Each end of a car's shock absorber hangs on a cross bolt, and this part takes the bolt's clamping.

- Bolt: M12, clamping with 40 kN between two bracket faces 60 mm apart.
- Rubber is moulded round the part and pressed into an eye with a 38 mm bore. The narrower of the two eyes holds rubber over 24 mm of length, centred between the brackets.
- Load across the bolt: 4 kN standing, 12 kN at worst, passed to the rubber with as little pressure as possible.
- The rubber twists 12° each way; the part itself must not turn on the brackets.
- Road water and salt.
- Two per unit: 400,000 a year.

The bolt and brackets give a tube 60 mm long with a 12.2 mm bore. Between its thick places it is 20 mm across, which leaves 197 mm² of steel: 40 kN makes 203 MPa.

The ends flare to 24.5 mm. That brings the pressure on the brackets down to 40,000 / 354 = 113 MPa and moves the grip outward, where friction resists turning better.

The middle 16 mm is also 24.5 mm thick, with tapers down to 20 mm. It gives the rubber more to lean on: under 4 kN in the narrower eye, 7.0 MPa instead of 8.3 MPa on a plain 20 mm tube.

At this volume I cold head the blank from 23MnB4 bolt steel. The necks between belly and flares are undercuts that heading can't form, so they are turned. Zinc protects the steel.

CAD program (FreeCAD, mm):

```python
"""Sleeve."""

import FreeCAD as App
import Part
from FreeCAD import Vector

EDGE = 0.5
SLEEVE_L, SLEEVE_D, FLARE_D, FLARE_L = 60, 20, 24.5, 4.5
BELLY_L = 16  # as thick as the flares, inside the rubber
SLEEVE_BORE = 12.2  # takes an M12 cross bolt (ISO 4014)
bore = SLEEVE_BORE

end = SLEEVE_L / 2
half = [
    (FLARE_D / 2, BELLY_L / 2),
    (SLEEVE_D / 2, BELLY_L / 2 + FLARE_L - EDGE),
    (SLEEVE_D / 2, end - FLARE_L),
    (FLARE_D / 2, end - EDGE),
    (FLARE_D / 2, end),
    (bore / 2, end),
]

profile = half + [(r, -z) for r, z in reversed(half)]
points = [Vector(r, 0, z) for r, z in profile]
face = Part.Face(Part.makePolygon(points + [points[0]]))

result = face.revolve(Vector(0, 0, 0), Vector(0, 0, 1), 360)
Part.show(result)
```
